The video processor in a drone's camera gives off up to 2 W and needs cooling. Measured from the centre of its downward face:

- Cooled face: 14 mm along the craft, 17 mm across.
- Room: 9 mm forward, 9.5 mm rearward and 10.2 mm to each side; 7.6 mm deep at the shallow rear end.
- Air enters through slots in one side wall of the housing and leaves through the other; more slots lie in the floor.
- In flight the rotors keep air moving. On the ground the processor is switched off.
- Air up to 40 °C; the processor's face should stay below 85 °C.
- The camera hangs on soft dampers, so mass matters: 5 g at most.

Quantity: 30,000 a year.

The air moves crosswise, so straight fins running from side to side suit it. A constant section can be extruded in 6063 and sawn to length, then anodised black.

The piece is 16 mm along the craft, 19 mm across and 7 mm deep. A 1.5 mm base covers the whole processor and sticks to it with thermal tape. Six fins, 1 mm thick and 5.5 mm deep, leave gaps of 2 mm.

They give about 1,560 mm² of surface. With an assumed 40 W/m²K in moving air, 2 W raises it 2 / (40 × 0.00156) = 32 K, to 72 °C, before the tape's share; this needs a test. In still air, at 10 W/m²K, the rise would be 128 K, so the switch-off on the ground is essential. The mass is 1.08 cm³ × 2.7 = 2.9 g.

The part in build123d (millimetres):

```python
"""Heat sink. Taped under the video board's processor; its fins run from the vents of one side to those of the other."""

from build123d import *

SINK = (16, 19, 7)
SINK_BASE = 1.5
FINS = 6
FIN = 1


def sink_section():
    """The (x, z) corners of the heat sink, whose fins hang from its base."""
    pitch, corners = (SINK[0] - FIN) / (FINS - 1), []
    for k in range(FINS):
        x = k * pitch - SINK[0] / 2
        corners += [(x, -SINK_BASE if k else 0), (x, -SINK[2]), (x + FIN, -SINK[2]), (x + FIN, -SINK_BASE if k < FINS - 1 else 0)]
    return corners


with BuildPart() as sink:
    with BuildSketch(Plane.XZ):
        Polygon(*sink_section(), align=None)
    extrude(amount=SINK[1] / 2, both=True)

result = sink.part
```
